This plate closes the top of a loading arm's pedestal and carries the slewing ring. Datum: the ring's underside, on the slew axis.

The pedestal is 285 mm square inside, and its walls end 4 mm above the datum. The ring's fixed outer ring is 280 mm across with a 237 mm bore. It has twenty M10 threads on a 264 mm circle, the first 9° from the x axis, and a 6 mm dowel at x = -132. Its screws come from below. The inner ring, 190 to 233 mm, turns with its underside on the datum.

A 30 mm square lug on the turning head hangs through the ring, centred at 72 mm radius, with 20 mm buffers on its flanks centred 7 mm below the datum. From the front it must be stopped after 160° either way, at 1.4 kN m. Hose and cable pass through the middle.

Tilting moment is 9.4 kN m. The hall is hosed down daily. We need 60 a year, and mass counts.

The plate is 20 mm 304, laser-cut to 284.8 mm square to drop between the walls. Welding would distort a finished seat, so the recess and holes are machined on the welded pedestal.

The recess is 280.2 mm across and 4 mm deep, which centres the ring and leaves a 16 mm ledge under it. The worst screw pulls 4 × 9.4 / (20 × 0.264) = 7.1 kN. The holes are 11 mm.

The stop is a tongue left in the 242 mm opening at the rear. Its flanks lie square to the lug at 160° either way. It is 15 mm thick, with its top 1 mm below the ledge, so the inner ring turns clear above it. A knock gives 1.4 / 0.072 = 19 kN. Where the tongue is 34 mm wide, 19 mm behind the contact, that bends it to less than 130 MPa.

Outside a 300 mm circle the corners are thinned from below to 6 mm, which saves about 1.4 kg.

The part in CadQuery (millimetres):

```python
"""Top plate. The slewing ring's outer ring lies in its recess.
z = 0 is the plate's top, 4 mm above the ring's underside; y points to the rear."""

import math
import cadquery as cq


def sin(degrees):
    return math.sin(math.radians(degrees))


def cos(degrees):
    return math.cos(math.radians(degrees))


SLEW_RANGE = 320
WELD_GAP = 0.2
LEAD_IN = 0.8
CLEAR = {3: 3.4, 4: 4.5, 5: 5.5, 6: 6.6, 8: 9, 10: 11, 12: 12.5, 16: 16.5}
PEDESTAL = 290
WALL = 2.5
PEDESTAL_IN = PEDESTAL / 2 - WALL
TOP_T, TOP_HOLE, RING_RECESS = 20, 242, 4
TOP_RIM_D, TOP_CORNER_T = 300, 6  # outside this circle the corners are thinned from below
RING_D = 280
RING_OUTER_PCD, RING_SCREWS = 264, 20
RING_SEAT = RING_D + 0.2
DOWEL_D = 6
RING_STEP = 360 / RING_SCREWS
STOP_ORBIT = 72
STOP_LUG = 30
TONGUE_DROP, TONGUE_ROOT = RING_RECESS + 1, 42
STOP_WEDGE = 180 - SLEW_RANGE / 2
OUTER_DOWEL = (-RING_OUTER_PCD / 2, 0)


def cut_top_plate():
    """A tongue reaches in under the slewing ring, and the stop lug meets either flank of it squarely."""
    h = STOP_LUG / 2
    flank = [(r * sin(STOP_WEDGE) - h * cos(STOP_WEDGE), r * cos(STOP_WEDGE) + h * sin(STOP_WEDGE)) for r in (STOP_ORBIT - h, STOP_ORBIT + h + 4)]
    half = [*flank, (TONGUE_ROOT, TOP_HOLE / 2), (TONGUE_ROOT, TOP_HOLE)]
    tongue = cq.Workplane().polyline([*half, *[(-x, y) for x, y in half[::-1]]]).close().extrude(-TOP_T)
    opening = (
        cq.Workplane()
        .circle(TOP_HOLE / 2)
        .extrude(-TOP_T)
        .cut(tongue)
        .edges("|Z")
        .filter(lambda e: e.Center().y > 1)
        .fillet(4)
    )
    side = 2 * PEDESTAL_IN - WELD_GAP
    return cq.Workplane().rect(side, side).extrude(-TOP_T).edges("|Z").fillet(WALL).cut(opening)


recess = (
    cq.Workplane("XZ")
    .polyline([(0, -TONGUE_DROP), (TOP_HOLE / 2, -TONGUE_DROP), (TOP_HOLE / 2, -RING_RECESS), (RING_SEAT / 2, -RING_RECESS),
               (RING_SEAT / 2, -LEAD_IN), (RING_SEAT / 2 + LEAD_IN, 0), (0, 0)])
    .close()
    .revolve(360, (0, 0, 0), (0, 1, 0))
)
corners = (
    cq.Workplane("XY", origin=(0, 0, -TOP_T))
    .rect(2 * TOP_RIM_D, 2 * TOP_RIM_D)
    .circle(TOP_RIM_D / 2)
    .extrude(TOP_T - TOP_CORNER_T)
)

plate = cut_top_plate().cut(recess).cut(corners)
plate = plate.polarArray(RING_OUTER_PCD / 2, RING_STEP / 2, 360, RING_SCREWS).hole(CLEAR[10])
plate = plate.pushPoints([OUTER_DOWEL]).hole(DOWEL_D)

result = plate
```
